Each of the two stages in a small vacuum pump lets its air out through a 4 mm hole in a flat iron seat under oil, and this valve must open that hole to the air and shut it against atmosphere, about 2,800 times a minute. An M3 screw 10.5 mm from the hole clamps it under a stop that lies flat to 4 mm from the screw's centre and then rises at 6°, which allows about 0.67 mm of lift over the hole. Behind the screw, 3.6 mm from its centre, stands a straight wall square to the line from screw to hole; the narrower seat is 9 mm wide, the oil reaches about 80 °C, and 8,000 valves are needed a year.

A flat spring that is its own hinge has no pivot to wear or stick. I stamp it from 301 spring strip, 0.127 mm thick, and tumble it, since a burr would hold it off its seat.

Thickness is set by bending. The free length from the clamp to the hole is 6.5 mm, so at full lift the root sees 3 x 190,000 x 0.127 x 0.67 / (2 x 6.5²) = 570 MPa. Spring-hard 301 yields above 1,000 MPa, though its life at this rate is to be tested. Twice the thickness would double the stress and make the reed eight times as stiff. Shut, it carries 1 bar over the 4 mm hole at only 1.24 x 0.1 x 2² / 0.127² = 31 MPa.

The blade is 7 mm wide with a round end, which covers the hole by 1.5 mm all round and fits the 9 mm seat. The tail is square and ends 0.1 mm from the wall, so one screw in a 3.2 mm hole is enough to keep the reed from turning.

CAD program (FreeCAD, mm):

```python
"""Reed."""

import FreeCAD as App
import Part
from FreeCAD import Vector

OUTLET = (9.5, 19)
REED_BOLT_X = -1
REED_L = OUTLET[0] - REED_BOLT_X
REED_W = 7
REED_T = 0.127
REED_HOLE = 3.2
REED_ROOT = 4
REED_CORNER = 0.6


def reed_root(thickness):
    """The clamped end of a reed and of its stop."""
    x_min = -REED_W / 2
    root = Part.makeBox(REED_ROOT - x_min, REED_W, thickness, Vector(x_min, -REED_W / 2, 0))
    corners = [
        e for e in root.Edges
        if e.BoundBox.ZLength > thickness / 2 and abs(e.CenterOfMass.x - x_min) < 1e-4
    ]
    root = root.makeFillet(REED_CORNER, corners)
    return root.cut(Part.makeCylinder(REED_HOLE / 2, thickness))


half = REED_W / 2
p1 = Vector(REED_ROOT, -half, 0)
p2 = Vector(REED_L, -half, 0)
p3 = Vector(REED_L, half, 0)
p4 = Vector(REED_ROOT, half, 0)
outline = Part.Wire([
    Part.LineSegment(p1, p2).toShape(),
    Part.Arc(p2, Vector(REED_L + half, 0, 0), p3).toShape(),
    Part.LineSegment(p3, p4).toShape(),
    Part.LineSegment(p4, p1).toShape(),
])
blade = Part.Face(outline).extrude(Vector(0, 0, REED_T))

reed = reed_root(REED_T).fuse(blade).removeSplitter()

result = reed
Part.show(result)
```
